- Carries a hollow float that steers a pool cleaner under water. The float lifts with about 1 N; someone will also pick the cleaner up by it, with 10 N sideways.
- Datum: the pivot line and its midpoint.
- The pivot is a bar 46.4 mm long and 8.5 mm thick. A pin enters each end, with a 6 mm journal. Its head, 10 mm across and 2.5 mm thick, has its underside 32.5 mm from the middle.
- The float is a cylinder, 48 mm across and 73 mm long, parallel to the pivot. Its centre is 152 mm out and 11 mm above the arm's midline.
- The float has two ears, 2.5 mm thick, whose inner faces are 58.6 mm apart. Each is a snap jaw with a 9.2 mm hole, 116 mm out on the midline. The float must not turn on them.
- Chlorine and sun.
- 30,000 a year.

UV-stabilised PP floats, bends without cracking and stands chlorine and sun, which is all that this frame asks. It is one moulding, parted along its ribs, with a slide on each side for eye, peg and the float's seat. The seat's top overhangs by 2.5 mm, and would lock in a mould that only opens up and down.

Two rails 55 mm apart run from the eyes to the float. They are 3.4 mm thick and grow from 15 to 24 mm high. The sideways pick-up decides their stiffness, so a rib 7.6 mm wide runs along each, and a crossbar 34 mm out ties them together. Beyond the crossbar each rail takes about 5 N × 107 mm, or 16 MPa, about half of what PP bears before it yields.

Each rail ends in a 9 mm peg for the ear and a curved seat for the float's barrel. Peg and seat together stop the float from turning. The pegs have 11 mm heads that keep the ears on, and are hollow to avoid sink marks. The eyes, 18 mm across, recess the pin heads.

The model, in CadQuery:

```python
"""Float arm."""

import math
import cadquery as cq

DRAFT = 0.6
WALL = 2.3
PLAY = 0.3  # between the float's ear and the peg's head
FIT = 0.1  # a side, where one moulding is pushed into another
PIN_HEAD_D, PIN_HEAD_T = 10, 2.5
JOURNAL_D = 6
PIN_PLAY = 0.2
RAIL_X, RAIL_T, RAIL_H, RAIL_END_H, RAIL_L, RIB_W = 27.5, 3.4, 15, 24, 112, 8
EYE_D, EYE_W, EYE_BORE_D, EYE_FLOOR = 18, 11.5, 13.5, 3
CROSSBAR_AT, CROSSBAR_W, CROSSBAR_DROP, CROSSBAR_X, CROSSBAR_T = 34, 22, 9.5, 33, 3
PEG_AT, PEG_D, PEG_HOLE_D, PEG_HEAD_D, PEG_HEAD_T = 116, 9, 5.5, 11, 1.4
EAR_T = 2.5
FLOAT_AT = 152
FLOAT_UP = 11
FLOAT_R = 24
GUSSET_ANGLE = 31
SLOPE = math.tan(math.radians(DRAFT))
EYE_X = RAIL_X - RIB_W / 2
PIN_HEAD_X = EYE_X + EYE_W - PIN_HEAD_T
EAR_X = RAIL_X + RAIL_T / 2 + FIT


def outline(plane, *corners):
    """A closed sketch through corners (u, v), or (u, v, radius) where one is rounded."""
    points = [corner[:2] for corner in corners]
    sketch = cq.Sketch().polygon(points + points[:1])
    for u, v, radius in (corner for corner in corners if len(corner) == 3):
        sketch = sketch.vertices(cq.selectors.NearestToPointSelector((u, v, 0))).fillet(radius).reset()
    return plane.placeSketch(sketch)


def block(z, inner, outer, length):
    sketch = cq.Sketch().rect(outer - inner, length).vertices().fillet(0.6).reset()
    return sketch.moved(cq.Location(cq.Vector((inner + outer) / 2, -CROSSBAR_AT, z)))


def one_rail():
    """The float arm's right half. Origin on the pivot; the rail runs toward -y."""
    rise = math.tan(math.radians(GUSSET_ANGLE))
    horn, heel = FLOAT_AT - FLOAT_R + 2.5, FLOAT_AT - FLOAT_R / 2
    top = RAIL_END_H / 2 + (horn - RAIL_L) * rise
    x_axis = (0, 0, 0), (1, 0, 0)

    side = outline(cq.Workplane("YZ", origin=(RAIL_X, 0, 0)), (0, RAIL_H / 2), (-RAIL_L, RAIL_END_H / 2, 4), (-horn, top), (-horn, FLOAT_UP), (-heel, 0), (-heel, -RAIL_END_H / 2), (-RAIL_L, -RAIL_END_H / 2), (0, -RAIL_H / 2))
    thin = RAIL_T / 2 - top * SLOPE
    lozenge = outline(cq.Workplane("XZ"), (RAIL_X - RAIL_T / 2, 0), (RAIL_X - thin, -top), (RAIL_X + thin, -top), (RAIL_X + RAIL_T / 2, 0), (RAIL_X + thin, top), (RAIL_X - thin, top))
    rail = side.extrude(RAIL_T, both=True).intersect(lozenge.extrude(FLOAT_AT, both=True))
    rib = cq.Sketch().rect(RIB_W - 0.4, WALL).vertices().fillet(1).reset()
    rail = rail.union(cq.Workplane("XZ", origin=(RAIL_X, 0, 0)).placeSketch(rib).extrude(PEG_AT))

    # The crossbar hangs under the rail on a cored block.
    edge, bar = CROSSBAR_W / 2 - 0.5, cq.Workplane("YZ", origin=(0, -CROSSBAR_AT, -CROSSBAR_DROP))
    lipped = [(edge, 0), (edge - FIT, CROSSBAR_T + 1), (edge - 1.6, CROSSBAR_T + 1), (edge - 1.8, CROSSBAR_T)]
    rail = rail.union(outline(bar, *lipped, *[(-y, z) for y, z in reversed(lipped)]).extrude(EYE_X - 1))
    rail = rail.union(
        cq.Workplane()
        .placeSketch(block(-CROSSBAR_DROP, EYE_X - 2, CROSSBAR_X - 0.3, CROSSBAR_W + 0.4), block(0.4, EYE_X - 0.6, CROSSBAR_X, CROSSBAR_W + 1))
        .loft()
    )
    rail = rail.cut(
        cq.Workplane()
        .placeSketch(block(-CROSSBAR_DROP, EYE_X, CROSSBAR_X - 2, CROSSBAR_W - 3), block(-2, EYE_X + 1.2, CROSSBAR_X - 2.2, CROSSBAR_W - 3.4))
        .loft()
    )

    # Eye, with a deep ring groove round the seat of the pin's head.
    outer, seat, bore = EYE_X + EYE_W, PIN_HEAD_X - PIN_PLAY, JOURNAL_D / 2 + PIN_PLAY
    eye = outline(cq.Workplane("XY"), (EYE_X - 0.3, 0), (EYE_X + 0.4, EYE_D / 2, 0.8), (outer - 0.2, EYE_D / 2, 0.8), (outer + 0.5, 0))
    rail = rail.union(eye.revolve(360, *x_axis))
    groove = outline(cq.Workplane("XY"), (EYE_X - 1, 0), (EYE_X - 1, bore), (seat - 0.5, bore + FIT), (seat, bore + 0.4), (seat, PIN_HEAD_D / 2), (EYE_X + EYE_FLOOR, PIN_HEAD_D / 2 + 0.15), (EYE_X + EYE_FLOOR, EYE_BORE_D / 2 - 0.15),
                     (outer + 1, EYE_BORE_D / 2), (outer + 1, 0))
    rail = rail.cut(groove.revolve(360, *x_axis))

    # Hollow, headed peg that the float's ear clips over, and the seat of its barrel.
    r, head = PEG_D / 2, EAR_X + EAR_T + PLAY
    peg = outline(cq.Workplane("XY", origin=(0, -PEG_AT, 0)), (RAIL_X, 0), (RAIL_X, r), (head, r), (head + FIT, PEG_HEAD_D / 2), (head + PEG_HEAD_T, PEG_HEAD_D / 2, 0.8), (head + PEG_HEAD_T, 0))
    rail = rail.union(peg.revolve(360, *x_axis))
    reach = head + PEG_HEAD_T - RAIL_X
    hole = cq.Solid.makeCone(PEG_HOLE_D / 2 - 0.1, PEG_HOLE_D / 2 + 0.1, 2 * reach, cq.Vector(RAIL_X - reach, -PEG_AT, 0), cq.Vector(1, 0, 0))
    barrel = cq.Workplane("YZ", origin=(RAIL_X, -FLOAT_AT, FLOAT_UP)).circle(FLOAT_R).extrude(RAIL_T, both=True)
    return rail.cut(cq.Workplane(obj=hole)).cut(barrel)


rail = one_rail()
arm = rail.mirror("YZ", union=True)

result = arm
```
